Battery door in the belly of a small flying toy, 100,000 a year. Datum: the belly's outer face, at the middle of the battery bay; y runs to the rear.
- Opening: 28.3 mm wide, y = -29 to 27, plus a recess 8 mm wide on to y = 34. The belly is 0.9 mm thick.
- Two pockets ahead of the front edge, at x = ±11.5: 5.3 wide, 2.9 deep, from 0.9 to 2.4 mm up.
- M2 brass insert at (0, 30.4), its face 2.7 mm up.
- Screw: M2 x 5, head 4 mm across and 1.6 high, with a 1.45 mm neck 1.8 long under it. It must stay on the door when undone and must not stand proud.
- Cell: 25 mm wide, y = -25 to 17, underside 2.3 mm up, on a foam pad 24 x 12 mm. Beside it there is free height to 5.7 mm.
- Behind the cell its plug lies on the door, y = 19.2 to 25.2, up to 4.9 mm.
- The 14 g cell pushes with about 3.8 N in a hard landing (30 N on the 110 g toy).
- Opened only with a tool.

The door has to hold the cell against 3.8 N over a span of about 59 mm, from pockets to screw. A plain 0.9 mm ABS plate would bow by about 4.4 mm there. Rails 4.5 mm high and 1 mm thick along both sides and across the rear cut that to about 0.1 mm, and they fit beside the cell. The front stays open.

Two tongues, 5 mm wide and in line with the side rails, hook into the pockets, so one screw is enough. The screw sits in a well 1.7 mm deep, which hides its 1.6 mm head. The well's floor is 1 mm thick with a 1.7 mm hole: the M2 thread is driven through once, then the neck turns freely and the thread cannot fall back. Two ribs tie the well to the rear rail, and two low ribs locate the foam pad. The door is moulded, with 0.15 mm of play round its edge.

CAD program (CadQuery, mm):

```python
"""Hatch: the battery door. The belly's outer face lies at z = 13 here; x and y are the brief's."""

import math

import cadquery as cq

BELLY = 13
WALL = 0.9
FLOOR = BELLY + WALL
RIB_DRAFT = 0.6
CORNER_R = WALL / 2
SLIDING = 0.3
CELL = (25, 42, 7.5)  # pouch 752540 with its protection board
CELL_ROOM = (26.2, 44.2)  # the bay's room for the cell, across and along: a pack of 25.5 x 43 x 8 goes in
BAY_W = 28.3
BAY_L = 54
CELL_Y = CELL_ROOM[1] - (BAY_L + CELL[1]) / 2 - 0.1  # the cell's middle; foam at the bay's front end pushes the cell to the rear of its room
HATCH_FRONT, HATCH_REAR, HATCH_PLAY, TAB_W = -29, 34, 0.15, 8
RAIL_H, RAIL_T = 4.5, 1  # along the hatch's sides and across its rear
HATCH_SCREW, HATCH_SEAT, HATCH_BOSS = (0, 30.4), 14.7, 15.7  # where the head bears, and where the hatch meets the insert
HATCH_SCREW_D = 2
HATCH_HOLE_D = 1.7
TONGUE_W, TONGUE_L, TONGUE_T = 5, 2.4, 1.2  # one in line with each rail
TONGUE_X = (BAY_W - TONGUE_W) / 2 - HATCH_PLAY
PAD = (24, 12, 2)


def level(z):
    return cq.Workplane("XY", origin=(0, 0, z))


front, side, rear, well_d = HATCH_FRONT + HATCH_PLAY, BAY_W / 2 - HATCH_PLAY, BAY_L / 2 - 0.4, 2 * HATCH_SCREW_D + SLIDING
root = HATCH_PLAY - BAY_L / 2
plate_rear = BAY_L / 2 - HATCH_PLAY

hatch = level(BELLY).center(0, (front + plate_rear) / 2).rect(2 * side, plate_rear - front).extrude(WALL)
tab = level(BELLY).center(0, HATCH_REAR - HATCH_PLAY - 5).rect(TAB_W - 2 * HATCH_PLAY, 10).extrude(WALL)
hatch = hatch.union(tab)

# rails flank the cell; two low ribs flank its pad, and two tie the screw's boss to the rear rail
rails = level(FLOOR).center(0, (root + rear) / 2).rect(2 * side, rear - root).extrude(RAIL_H, taper=RIB_DRAFT)
between_w, between_l, between_h = 2 * (side - RAIL_T), rear - RAIL_T - (root - 2), RAIL_H + 1
spread = 2 * between_h * math.tan(math.radians(RIB_DRAFT))
between = (
    level(FLOOR)
    .center(0, (root - 2 + rear - RAIL_T) / 2)
    .rect(between_w, between_l)
    .workplane(offset=between_h)
    .rect(between_w + spread, between_l + spread)
    .loft(ruled=True)
    .edges("not >Z")
    .fillet(CORNER_R)
)
pad_ribs = (
    level(FLOOR)
    .pushPoints([(0, CELL_Y + way * (PAD[1] / 2 + 1)) for way in (1, -1)])
    .rect(2 * (side - 0.4), RAIL_T)
    .extrude(0.7)
)
boss_ribs = (
    level(FLOOR)
    .pushPoints([(way * (well_d / 2 + RAIL_T / 2 - 0.1), (rear - 0.4 + HATCH_SCREW[1]) / 2) for way in (1, -1)])
    .rect(RAIL_T, HATCH_SCREW[1] - (rear - 0.4))
    .extrude(HATCH_BOSS - FLOOR)
)
hatch = hatch.union(rails).cut(between).union(pad_ribs).union(boss_ribs)

# the tongues hook over the shell's floor
for way in (1, -1):
    tongue = (
        cq.Workplane("YZ", origin=(way * TONGUE_X, 0, 0))
        .polyline([
            (front, FLOOR - 0.2),
            (root + 0.3, FLOOR - 0.2),
            (root + 0.3, FLOOR + TONGUE_T),
            (front - TONGUE_L, FLOOR + TONGUE_T),
            (front - TONGUE_L, FLOOR + 0.3),
            (front - TONGUE_L + 0.6, FLOOR + 0.1),
            (front, FLOOR + 0.1),
        ])
        .close()
        .extrude(TONGUE_W / 2, both=True)
    )
    hatch = hatch.union(tongue)

screw = level(BELLY).center(*HATCH_SCREW)
boss = screw.circle(well_d / 2 + RAIL_T).extrude(HATCH_BOSS - BELLY)
well = screw.circle(well_d / 2).extrude(HATCH_SEAT - BELLY)
hole = screw.circle(HATCH_HOLE_D / 2).extrude(HATCH_BOSS - BELLY + 1)
hatch = hatch.union(boss).cut(well).cut(hole)

result = hatch
```
